Each of a mower's two drive wheels needs a body between hub and tyre, 40,000 a year. Distances are from the tyre's inner face. A steel hub with a 22 mm hexagon enters from that side and ends at 29; its 10 mm spigot goes on to 32, where an M5 screw with a 15 mm washer holds the wheel. The rubbery tyre is 43 mm wide, with a relaxed bore of about 187 mm, a groove at 25 and six driving dogs, 12 mm wide and 5 deep, at its inner edge. A trim cover, 183.5 mm in diameter with a snap bead of 184.8 at 36 to 37, rests at 32. The wheel carries 47 N and up to 7 N m in wet grass.

The hexagon settles the material. At 7 N m, each of its six sides presses with 7,000 / (6 × 4.2) = 280 N. The socket's draft leaves 0.05 mm beside the hub at the web but 0.29 mm at the mouth, so only the part near the web bears. If that is a quarter of the depth, 6 mm, the force rests on 6 × 6.35 = 38 mm², or 7 MPa on average, which plain polypropylene bears. It is also tough, light and easily coloured.

A 3 mm web joins a deep hexagonal socket to a rim of 2.3 to 3.5 mm, and six ribs behind it carry the load outward. The spigot passes through a 10.5 mm bore, so the screw clamps steel and the plastic can't creep loose.

The tyre is stretched by 2 mm in radius over the rim and snaps over a 1.2 mm bead. Six notches take its dogs. The mould parts on that bead, with draft to both sides. A small inner bead near the outer edge catches the cover. The sprue sits in the middle, so the plastic fills evenly, and drilling the bore removes it.

The part in CadQuery (millimetres):

```python
"""Wheel body."""

import math
import cadquery as cq

TYRE_W = 43
RIM_R = 95.3
WEB = (29, 32)
RIM_BEAD = (25, 1.2)
HUB_AF = 22
WHEEL_BORE = 10.5


def polar(radius, angle):
    return radius * math.cos(math.radians(angle)), radius * math.sin(math.radians(angle))


def lean(length, draft):
    return abs(length) * math.tan(math.radians(draft))


def rim_radius(z):
    """The rim is drafted both ways from its bead."""
    return RIM_R + lean(TYRE_W - RIM_BEAD[0], 0.55) - lean(z - RIM_BEAD[0], 0.55)


def rim_bead():
    """The tyre rides up its ramp from the inner side, and can't come back over its shoulder"""
    z, high = RIM_BEAD
    r = rim_radius(z)
    return [(r - 0.02, z - 1.6), (r + high, z - 0.4), (r + high, z + 0.4), (r - 0.01, z + 0.5)]


def tyre_dogs(by=0):
    """Six dogs of the tyre lie in notches of the rim"""
    x0, x1 = RIM_R - 4.5 - 20 * by, RIM_R + 1
    length, width, height = x1 - x0, 12 + 2 * by, 5 + 2 * by
    narrowing = 2 * lean(height, 3)
    dog = (
        cq.Workplane("XY", origin=((x0 + x1) / 2, 0, -by))
        .rect(length, width)
        .workplane(offset=height)
        .rect(length - narrowing, width - narrowing)
        .loft(ruled=True)
    )
    return [dog.rotate((0, 0, 0), (0, 0, 1), 60 * k) for k in range(6)]


def hexagon(flats):
    return [polar(flats / math.sqrt(3), 30 + 60 * k) for k in range(6)]


def hexagonal(*levels):
    """A ruled hexagonal body through several (height, width across flats)."""
    z0, flats = levels[0]
    body = cq.Workplane("XY", origin=(0, 0, z0)).polyline(hexagon(flats)).close()
    for z, flats in levels[1:]:
        body = body.workplane(offset=z - z0).polyline(hexagon(flats)).close()
        z0 = z
    return body.loft(ruled=True)


def make_wheel_body():
    low, high = WEB
    bore = RIM_R - 2.8
    profile = [
        (3.3, low), (bore - 0.6, low), (bore + 0.4, 0.3), (rim_radius(0.3), 0.3),
        *rim_bead(), (RIM_R, TYRE_W), (bore + 0.2, TYRE_W),
        (bore - 0.55, 39), (bore - 0.6, 38), (bore + 0.1, 37.3), (bore, high), (3.3, high),
    ]  # the bead holds the cover
    wheel = cq.Workplane("XZ").polyline(profile).close().revolve(360, (0, 0, 0), (0, 1, 0))

    hub = HUB_AF + 7.5
    wheel = wheel.union(hexagonal((low + 1, hub), (4, hub - 2 * lean(low + 1 - 4, 0.55))))

    spoke = (
        cq.Workplane("XY", origin=((13 + bore + 1) / 2, 0, low + 1))
        .rect(bore + 1 - 13, 2 * 1.1)
        .workplane(offset=6 - (low + 1))
        .rect(bore + 1 - 13, 2 * 0.85)
        .loft(ruled=True)
    )
    for k in range(6):
        wheel = wheel.union(spoke.rotate((0, 0, 0), (0, 0, 1), 30 + 60 * k))

    socket = HUB_AF + 0.1
    wheel = wheel.cut(hexagonal((low, socket), (4.8, socket + 2 * 0.24), (3.8, socket + 2 * 1.2)))
    wheel = wheel.cut(
        cq.Workplane("XY", origin=(0, 0, low - 1)).circle(WHEEL_BORE / 2).extrude(high - low + 2)
    )

    for dog in tyre_dogs(0.1):
        wheel = wheel.cut(dog)
    return wheel


result = make_wheel_body()
```
